Design the fixed foot of a 12 kg robot arm, 1,200 a year, exposed to coolant splash. Heights are from the floor, radii from the vertical axis, angles anticlockwise from the rear.
- Floor: four M16 bolts on a 250 mm square.
- Gearbox: a body 176 mm across stands at height 212. Its nine M10 threads face down on a 140 mm circle, at 60°, 180°, 300° and 22° either side of each. Three 16 mm bores at radius 60 (0°, 120°, 240°) need sealing. A 6 mm dowel hangs 6 mm down at radius 76, 18°.
- An 80 mm cable flange hangs in the middle, to height 208.
- The turning case, 220 mm across, starts at height 216.
- Rear plate: 168 mm wide, heights 20 to 212, inner face at 103, on a gasket squeezed to 0.85 mm; six M5 at ±76, heights 30, 116, 202. Cables enter there, and the ring terminal of an earth wire needs an M5 thread just inside.
- A 20 mm pin circles at radius 128, down to height 222. Stop it at the front, past ±170°, against 24 kN.
- Loads: 1.2 kN m twist, 1.8 kN m tipping.

The hollow box, roofed save for an 86 mm hole round the cable flange, calls for a cored sand casting, and the stop's shock for ductile iron. Walls are 8 mm and the front nose 10 mm.

The foot reaches out to four ears, 283 mm over all, so the bolts stand outside the walls. Tipping over a corner loads one bolt with 1,800/0.354 = 5.1 kN.

The roof is 14 mm thick, with pads that give each M10 16 mm to clamp. Nine of them hold 9 × 38 kN × 0.15 × 0.07 m = 3.6 kN m by friction, three times the twist. A recess 3 mm deep centres the gearbox, so the dowel only needs a radial slot, 6.04 by 7 mm. An O-ring groove surrounds each of the three bores. Round them the joint is bare metal, where splashed coolant would creep under the gearbox to the screw holes and drip into the box. So a bead of flange sealant closes it at assembly, on the recess's floor outside the screws and the slot, where at least 8 mm is free. The top is faced at 215, 1 mm under the turning case.

The lug rises to 238 and overlaps the pin by 16 mm. It is 22.6 mm wide, which stops the pin at ±170.4°, and flares to about 39 mm at its root to spread the 24 kN. Flanks left as cast, with their draft, would leave only 0.5 mm to the pin at ±170°, less than a sand casting holds: a flank 1 mm proud would stop the arm at 169.8°. So they have 3 mm of stock and are milled from the top down to height 220, which leaves 0.9 mm. A 3 mm radius stays in the corner: a sharp one would notch the lug where the 24 kN bends it most.

The model, in build123d:

```python
"""Base."""

from dataclasses import dataclass, replace
from functools import cache
from math import cos, radians, sin, tan
from build123d import *

X, Y, Z = Vector(1, 0, 0), Vector(0, 1, 0), Vector(0, 0, 1)
ORIGIN = Vector(0, 0, 0)
DRAFT = 1.5
STOCK = 3  # on the machined faces of castings
PLAY = 0.04  # off the diameter of a spigot
DOWEL_TRAVEL = 0.5  # each way along the slot of a dowel
FOOT_HALF, FOOT_WAIST, FOOT_EAR, FOOT_T = 141.5, 131, 88, 14
FLOOR_BOLT_HALF, FLOOR_HOLE, FLOOR_SEAT = 125, 18, 28
BASE_TOP, BASE_R, BASE_BACK, BASE_WALL, BASE_CEILING = 215, 122, 100, 8, 198
BASE_NOSE_X, BASE_NOSE_D = -40, 196
PANEL_X = 103
PANEL_T = 4.76
PANEL_HALF = 84
WINDOW_HALF, WINDOW_SILL = 66, 30
J1_STOP_TOP = 238
J1_LUG_HALF, J1_LUG_FOOT, J1_LUG_CORNER = 11.3, 220, 3  # half the width across its milled flanks, their lower end and the radius there
# y, z and radius up a flank as cast; its root is flared
J1_LUG, J1_LUG_BACK = [(22, 211, 0), (J1_LUG_HALF + STOCK + 0.5, 218.5, 8), (J1_LUG_HALF + STOCK, J1_STOP_TOP, 2)], -112.3
BASE_EARTH_AT, RING_LUG = Vector(80, 56, 186), 0.8  # on a lug just inside the window; thickness of a ring terminal
TURRET_UNDER = 270
PIPE_FLANGE = 80
RETAINER_D = 33
FINE_PITCH = 1
GASKET_GAP = 0.85
CORD, GLAND_DEPTH, GROOVE_WIDTH = 2, 1.6, 3.2  # O-rings
CRANK_RING = 20
PITCH = {3: 0.5, 4: 0.7, 5: 0.8, 6: 1, 8: 1.25, 10: 1.5, 12: 1.75, 16: 2, RETAINER_D: FINE_PITCH}
CLEARANCE = {3: 3.4, 4: 4.5, 5: 5.5, 6: 6.6, 8: 9, 10: 11, 16: FLOOR_HOLE}
HEAD = {3: 5.5, 4: 7, 5: 8.5, 6: 10, 8: 13, 10: 16, 16: 24}


@dataclass(frozen=True)
class Reducer:
    """Two-stage cycloidal reducer with flanges to order; z runs from the case's mounting face toward the carrier's"""
    case: float
    flange: float
    pilot: float
    pilot_h: float
    carrier: float
    carrier_z: tuple
    bore: float
    module: float
    sun: int
    planet: int
    pins: int
    gears_z: tuple
    crank: float

    @property
    def crank_r(self):
        return self.module * (self.sun + self.planet) / 2


J1_REDUCER = Reducer(220, 54, 184, 4, 176, (16, 58), 55.1, 1.25, 72, 24, 52, (5, 14), 16)
CRANK_ANGLES = (0, 120, 240)


def frame(point, way, side=None):
    """A work plane at a point, with its normal along way."""
    return Plane(origin=point, z_dir=way, x_dir=side or (Z if abs(Vector(way).X) > 0.99 else X))


def put(point, way, spin=0):
    return frame(point, way).location * Rot(0, 0, spin)


def polar(radius, angle):
    return radius * cos(radians(angle)), radius * sin(radians(angle))


def evenly(count, start=0):
    return [start + 360 * k / count for k in range(count)]


def circle(centre, way, d, angles):
    return [frame(centre, way).from_local_coords(polar(d / 2, a)) for a in angles]


def point_in(place, point):
    return (place * Pos(Vector(point))).position


def way_in(place, way):
    return point_in(place, way) - place.position


@dataclass(frozen=True)
class Cut:
    """A machined feature, entered against way. Holes start at their spots; a face lies at its spot, and depth is cleared above it."""
    name: str
    kind: str
    way: Vector
    spots: list
    d: float = 0
    depth: float = 0
    corners: list = None
    side: Vector = None
    lead: float = 0
    island: float = 0


def faced(name, way, spot, shape, depth=STOCK + 2, side=None, island=0):
    """A face or pocket; shape is a diameter or a list of corners, island the diameter of a spigot left standing."""
    d, corners = (0, shape) if isinstance(shape, list) else (shape, None)
    return Cut(name, "face", way, [Vector(spot)], d, depth, corners, frame(spot, way, side).x_dir, island=island)


def o_ring_groove(way, spot, bore):
    middle = bore + CORD
    return faced("O-ring groove", way, spot - way * GLAND_DEPTH, middle + GROOVE_WIDTH, GLAND_DEPTH + 0.2, island=middle - GROOVE_WIDTH)


def bored(name, way, spots, d, depth):
    return Cut(name, "bore", way, [Vector(s) for s in spots], d, depth)


def seat(name, way, spots, d, depth, lead=0.5):
    """An H7 bore with a lead-in."""
    return Cut(name, "seat", way, [Vector(s) for s in spots], d, depth, lead=lead)


def drilled(name, way, spots, d, depth):
    return Cut(name, "drill", way, [Vector(s) for s in spots], d, depth)


def tapped(name, way, spots, m, depth):
    return Cut(name, "tap", way, [Vector(s) for s in spots], m, depth)


def reamed(name, way, spots, d, depth):
    return Cut(name, "ream", way, [Vector(s) for s in spots], d, depth)


def pilot_hole(cut):
    """Diameter and depth of the drilled hole under a cut."""
    if cut.kind == "tap":
        return round(cut.d - PITCH[cut.d] + 0.01, 1), cut.depth + 2 * PITCH[cut.d]
    return (cut.d - 0.2, cut.depth + 1) if cut.kind == "ream" else (cut.d, cut.depth)


@dataclass(frozen=True)
class Screws:
    """A set of ISO 4762 screws on one link: heads on their seats, toward way; grip is the thickness they clamp."""
    name: str
    link: str
    m: int
    length: int
    way: Vector
    seats: list
    grip: float

    def at(self, height):
        return [Vector(s) + self.way * height for s in self.seats]

    def holes(self, sunk=0, start=0, end=None):
        through = drilled(self.name, self.way, self.at(-start), CLEARANCE[self.m], (end or self.grip) - start + 0.5)
        return [bored(self.name, self.way, self.at(sunk), HEAD[self.m] + (0.5 if self.m < 5 else 1), sunk), through] if sunk else [through]

    def threads(self, depth=None):
        return tapped(self.name, self.way, self.at(-self.grip), self.m, depth or self.length - self.grip + 1.5 * PITCH[self.m])


@dataclass(frozen=True)
class Dowels:
    """ISO 2338 pins that stand out of a face toward way: by half their length, unless proud says less."""
    name: str
    link: str
    d: int
    length: int
    way: Vector
    spots: list
    proud: float = 0

    def reach(self, side):
        out = self.proud or self.length / 2
        return self.length - out if side > 0 else out

    def holes(self, side):
        return reamed(self.name, self.way * side, self.spots, self.d, self.reach(side) + 0.5)

    def slot(self, centre):
        """Where a pilot centres the joint, the dowel only clocks it: its free end stands in a slot that points at the centre."""
        spot, wide = Vector(self.spots[-1]), self.d + PLAY
        return Cut(self.name, "slot", -self.way, [spot], wide, self.reach(-1) + 0.5,
                   centred((0, 0), self.d + 2 * DOWEL_TRAVEL, wide, wide / 2 - 0.01), (spot - Vector(centre)).normalized())

    def hole_and_slot(self):
        """What takes the free ends of a pair: the first dowel is the pilot, and the second clocks the joint."""
        return [replace(self, spots=self.spots[:1]).holes(-1), self.slot(self.spots[0])]


def rect(u0, u1, v0, v1, r=0):
    return [(u0, v0, r), (u1, v0, r), (u1, v1, r), (u0, v1, r)]


def centred(at, w, h, r=0):
    return rect(at[0] - w / 2, at[0] + w / 2, at[1] - h / 2, at[1] + h / 2, r)


def rounded(corners):
    """Start, middle and end of the arc at each corner (u, v, radius)."""
    points, arcs = [Vector(c[0], c[1]) for c in corners], []
    for k, corner in enumerate(corners):
        here, radius = points[k], corner[2] if len(corner) > 2 else 0
        back, on = (points[k - 1] - here).normalized(), (points[(k + 1) % len(points)] - here).normalized()
        if not radius:
            arcs.append((here, None, here))
            continue
        half = radians(back.get_angle(on)) / 2
        arcs.append((here + back * (radius / tan(half)), here + (back + on).normalized() * (radius / sin(half) - radius),
                     here + on * (radius / tan(half))))
    return arcs


def outline(corners, plane=Plane.XY):
    arcs = rounded(corners)
    with BuildSketch(plane) as sketch:
        with BuildLine():
            for (start, middle, end), following in zip(arcs, arcs[1:] + arcs[:1]):
                if middle is not None:
                    ThreePointArc(start, middle, end)
                Line(end, following[0])
        make_face()
    return sketch.sketch


def prism(corners, plane, way, height, draft=0, edge=0):
    """An outline drawn out along way, with draft and a rounded far edge."""
    with BuildPart() as body:
        face = outline(corners, plane).face()
        extrude(face if face.normal_at().dot(way) > 0 else -face, height, taper=draft)
        if edge:
            fillet(body.faces().sort_by(Axis(ORIGIN, way))[-1].edges(), edge)
    return body.part


def turned(profile, place=Location()):
    """A profile of (radius, z, corner radius), revolved about z."""
    with BuildPart() as body:
        revolve(outline(profile, Plane(place * Plane.XZ.location)), Axis(place.position, way_in(place, Z)))
    return body.part


def boss(point, way, d, height, edge=2):
    """A drafted round pad."""
    return turned([(0, 0), (d / 2, 0), (d / 2 - height * tan(radians(DRAFT)), height, edge), (0, height)], put(point, way))


def rod(point, way, d, height):
    return turned(rect(0, d / 2, 0, height), put(point, way))


def cutters(cut):
    """The metal that a cut takes away."""
    if cut.kind == "groove":
        outer, inner = (prism(inset(cut.corners, side * cut.d / 2), frame(cut.spots[0], cut.way, cut.side), -cut.way, cut.depth) for side in SIDES)
        return [outer - inner]
    if cut.kind == "slot":
        return [prism(cut.corners, frame(cut.spots[0], cut.way, cut.side), -cut.way, cut.depth)]
    if cut.kind == "face":
        plane = frame(cut.spots[0], cut.way, cut.side)
        return [prism(cut.corners, plane, cut.way, cut.depth) if cut.corners else turned(rect(cut.island / 2, cut.d / 2, 0, cut.depth),
                                                                                         plane.location)]
    r, (pilot, deep) = cut.d / 2, pilot_hole(cut)
    profile = [(0, 0), *([(r + cut.lead, 0), (r, -cut.lead)] if cut.lead else [(r, 0)]), (r, -cut.depth)]
    if cut.kind in ("tap", "ream"):
        profile += [(pilot / 2, -cut.depth), (pilot / 2, -deep)]
    profile.append((0, -deep - (0 if cut.kind in ("bore", "seat") else pilot / 2 / tan(radians(59)))))
    return [turned(profile, Plane(origin=spot, z_dir=cut.way).location) for spot in cut.spots]


def machined(blank, cuts):
    """A casting, block or turned blank with its faces, bores and holes."""
    with BuildPart() as piece:
        add(blank)
        add([cutter for cut in cuts for cutter in cutters(cut)], mode=Mode.SUBTRACT, clean=False)
    return piece.part


def on_panel(at, out=0):
    return Vector(PANEL_X + PANEL_T + out, *at)


SIDES = (-1, 1)
J1_CARRIER_Z = TURRET_UNDER - J1_REDUCER.carrier_z[1]


def earth_screw(link, length, at, way):
    """Clamps a ring terminal and a washer on bare metal."""
    return Screws("earth screw", link, 5, length, way, [at + way * (1 + RING_LUG)], 1 + RING_LUG)


def between_cranks(*offsets):
    return [a + 60 + offset for a in CRANK_ANGLES for offset in offsets]


FLOOR_BOLTS = Screws("floor bolts", "base", 16, 40, Z,
                     [(i * FLOOR_BOLT_HALF, j * FLOOR_BOLT_HALF, FOOT_T - 1.6) for i in SIDES for j in SIDES], FOOT_T - 1.6)
J1_CARRIER_SCREWS = Screws("J1 carrier screws", "base", 10, 30, -Z, circle(Z * (BASE_CEILING - 2), -Z, 140, between_cranks(-22, 0, 22)),
                           J1_CARRIER_Z - BASE_CEILING + 2)
PANEL_SCREWS = Screws("connector plate screws", "base", 5, 12, X, [on_panel((i * 76, z)) for i in SIDES for z in (30, 116, 202)], PANEL_T)
BASE_EARTH = earth_screw("base", 8, BASE_EARTH_AT, X)
J1_CARRIER_DOWEL = Dowels("J1 carrier dowel", "base", 6, 12, -Z, circle(Z * J1_CARRIER_Z, Z, 152, [18]))
BASE_WINDOW = rect(-WINDOW_HALF, WINDOW_HALF, WINDOW_SILL, BASE_CEILING - 1, 8)


def base_plan(inset):
    r, back = BASE_R - inset, BASE_BACK - inset
    return [(back, -r, 18 - inset), (back, r, 18 - inset), (-r, r, r - 1), (-r, -r, r - 1)]


def base_nose(top):
    return boss((BASE_NOSE_X, 0, -STOCK), Z, BASE_NOSE_D, top + STOCK)


def j1_lug():
    """The lug on the nose that the J1 stop meets."""
    with BuildPart() as lug:
        add(prism([*J1_LUG, *((-y, z, r) for y, z, r in J1_LUG[::-1])], Plane.YZ.offset(-150), X, 50))
        add(prism(rect(-150, J1_LUG_BACK, -30, 30), Plane.XY.offset(BASE_TOP - 6), Z, 40, DRAFT), mode=Mode.INTERSECT)
        add(base_nose(J1_STOP_TOP + 5), mode=Mode.INTERSECT)
    return lug.part


@cache
def base_skin():
    ear = [(FOOT_WAIST, FOOT_EAR - 16, 20), (FOOT_HALF, FOOT_EAR, 20), (FOOT_HALF, FOOT_HALF, 16), (FOOT_EAR, FOOT_HALF, 20),
           (FOOT_EAR - 16, FOOT_WAIST, 20)]
    foot = [(*tuple(Vector(u, v).rotate(Axis.Z, a))[:2], r) for a in evenly(4) for u, v, r in ear]
    with BuildPart() as skin:
        add(prism(foot, Plane.XY.offset(-STOCK), Z, FOOT_T + STOCK, DRAFT, 2))
        add(prism(base_plan(0), Plane.XY, Z, BASE_TOP - 1, DRAFT, 4))
        fillet([e for e in skin.edges() if abs(e.bounding_box().min.Z - FOOT_T) + abs(e.bounding_box().max.Z - FOOT_T) < 0.01 and max(abs(e.center().X), abs(e.center().Y)) < BASE_R], 6)
        add(boss(Z * BASE_CEILING, Z, J1_REDUCER.carrier + 12, BASE_TOP + STOCK - BASE_CEILING))
        add(prism(rect(60, PANEL_X + 7, -PANEL_HALF - 6, PANEL_HALF + 6, 8), Plane.XY, Z, BASE_TOP - 0.5, 1.1, 2))
        add(base_nose(BASE_TOP - 1.5))
        add(j1_lug())
    return skin.part


@cache
def base_room():
    with BuildPart() as room:
        add(prism(base_plan(BASE_WALL), Plane.XY.offset(-STOCK - 1), Z, BASE_CEILING + STOCK + 1, DRAFT, 4))
        add(boss((BASE_NOSE_X, 0, -STOCK - 1), Z, BASE_NOSE_D - 2 * BASE_WALL - 4, BASE_CEILING - 10, 12))
        add([boss(s + Z * 8, -Z, 24, 10) for s in J1_CARRIER_SCREWS.at(0)], mode=Mode.SUBTRACT)
        add(prism(BASE_WINDOW, Plane.YZ.offset(78), X, 40))
        add(rod(Z * 190, Z, PIPE_FLANGE + 6, 40))
        add(prism(rect(-8, 18, -8, 8, 3), frame(BASE_EARTH_AT + X * 2, X), -X, 16), mode=Mode.SUBTRACT)
    return room.part


CRANK_MOUTHS = circle(Z * J1_CARRIER_Z, Z, 2 * J1_REDUCER.crank_r, CRANK_ANGLES)  # each has an O-ring
BASE_CUTS = [
    faced("foot", -Z, ORIGIN, centred((0, 0), 340, 340, 26)),
    *FLOOR_BOLTS.holes(), bored("floor bolt seats", Z, FLOOR_BOLTS.at(3), FLOOR_SEAT, 3),
    *J1_CARRIER_SCREWS.holes(sunk=3, end=J1_CARRIER_SCREWS.grip + 1),
    faced("reducer pad", Z, Z * BASE_TOP, J1_REDUCER.case + 4),
    *[faced("J1 lug flank", -X, (J1_LUG_BACK + 4, i * (J1_LUG_HALF + 10), J1_LUG_FOOT + 12), centred((0, 0), 24, 20, J1_LUG_CORNER), 28)
      for i in SIDES],
    # Flange sealant goes on the floor of this recess, outside the screws and the slot
    seat("J1 carrier pilot", Z, [Z * BASE_TOP], J1_REDUCER.carrier, BASE_TOP - J1_CARRIER_Z),
    J1_CARRIER_DOWEL.slot(Z * J1_CARRIER_Z), *[o_ring_groove(Z, mouth, CRANK_RING) for mouth in CRANK_MOUTHS],
    faced("connector face", X, X * (PANEL_X - GASKET_GAP), rect(-125, 125, FOOT_T + 2, 250, 26), 9, Y),
    PANEL_SCREWS.threads(), faced("earth lug", X, BASE_EARTH_AT, rect(-15, 7, -9.5, 9.5, 6), 2.5), BASE_EARTH.threads(),
]


def inset(corners, by):
    """An anticlockwise outline moved inward."""
    points, moved = [Vector(u, v) for u, v, _ in corners], []
    for k, here in enumerate(points):
        come, go = (here - points[k - 1]).normalized(), (points[(k + 1) % len(points)] - here).normalized()
        spot = here + Z.cross(come + go) * (by / (1 + come.dot(go)))
        moved.append((spot.X, spot.Y, corners[k][2] - (by if come.cross(go).Z > 0 else -by)))
    return moved


with BuildPart() as casting:
    add(base_skin())
    add(base_room(), mode=Mode.SUBTRACT)

result = machined(casting.part, BASE_CUTS)
```
